Two of these stiffen the right-angled corner between a gripper's base plate and its upright guide plate, one at each side.

Measured from the corner, in the plane of the piece:
- The base plate has a hole for an M4 screw, 9.5 mm out from the upright.
- The upright has a hole for a countersunk M4 screw, 26.5 mm above the base.
- Both holes lie 3 mm in from the plates' sides. The piece may not stand out beyond those sides.
- A cylinder moves up and down in front of the upright. Its face is 15 mm out and never comes lower than 7 mm above the base. It must not be touched.
- A moving plate comes down to 42 mm above the base.

The corner carries 7 N m at 3 g, shared by both pieces. 1,200 are needed a year.

The piece must give the upright a wider foot in a narrow space. I mill it from 6061-T6, 6 mm thick, so the screws at 3 mm from the side lie in its middle.

It is 30 mm high and 15 mm deep at the foot. That foot puts a screw 9.5 mm in front of the upright, where it has a far longer lever than screws under the upright itself.

The front edge goes straight up for 4 mm and then slopes back to 9 mm at the top. At 7 mm up, where the cylinder begins, the slope leaves it about 0.7 mm. A straight front edge at 15 mm would rub.

Both screws come from outside through the plates, so the gusset carries the threads: M4 right through near the top, and M4 10 mm deep in the foot. It is the same from both sides, so one piece fits left and right.

The model, in build123d:

```python
"""Gusset. X = 0 lies on the guide plate, Y = 0 on the base plate."""

from build123d import *

PITCH = {3: 0.5, 4: 0.7, 5: 0.8, 8: 1.25}
TAP_DRILL = {3: 2.5, 4: 3.3, 5: 4.2, 8: 6.8}
LEAD_IN = 0.3
RUN_OUT = 2  # pitches drilled past a blind thread
FOOT_THREAD_L = 10
GUSSET_T, GUSSET_H, GUSSET_FOOT, GUSSET_TOP, GUSSET_TOE = 6, 30, 15, 9, 4
GUSSET_BACK_SCREW, GUSSET_FOOT_SCREW = 26.5, 9.5
FROM_TOP = (Align.CENTER, Align.CENTER, Align.MAX)


def foot(z):
    """The edge y = 0 of a plate, at a height in its thickness."""
    return Plane.XZ.shift_origin((0, 0, z))


def chamfered_hole(d, depth=None):
    Hole(d / 2, depth)
    Cone(d / 2, d / 2 + LEAD_IN, LEAD_IN, align=FROM_TOP, mode=Mode.SUBTRACT)


def tapped_hole(size, depth=None):
    chamfered_hole(size, depth)
    if depth:
        Hole(TAP_DRILL[size] / 2, depth + RUN_OUT * PITCH[size])


with BuildPart() as gusset:
    with BuildSketch():
        Polygon((0, 0), (0, GUSSET_H), (-GUSSET_TOP, GUSSET_H), (-GUSSET_FOOT, GUSSET_TOE), (-GUSSET_FOOT, 0), align=None)
    extrude(amount=GUSSET_T / 2, both=True)
    with Locations(Plane.YZ), Locations((GUSSET_BACK_SCREW, 0)):
        tapped_hole(4)
    with Locations(foot(0)), Locations((-GUSSET_FOOT_SCREW, 0)):
        tapped_hole(4, FOOT_THREAD_L)

result = gusset.part
```
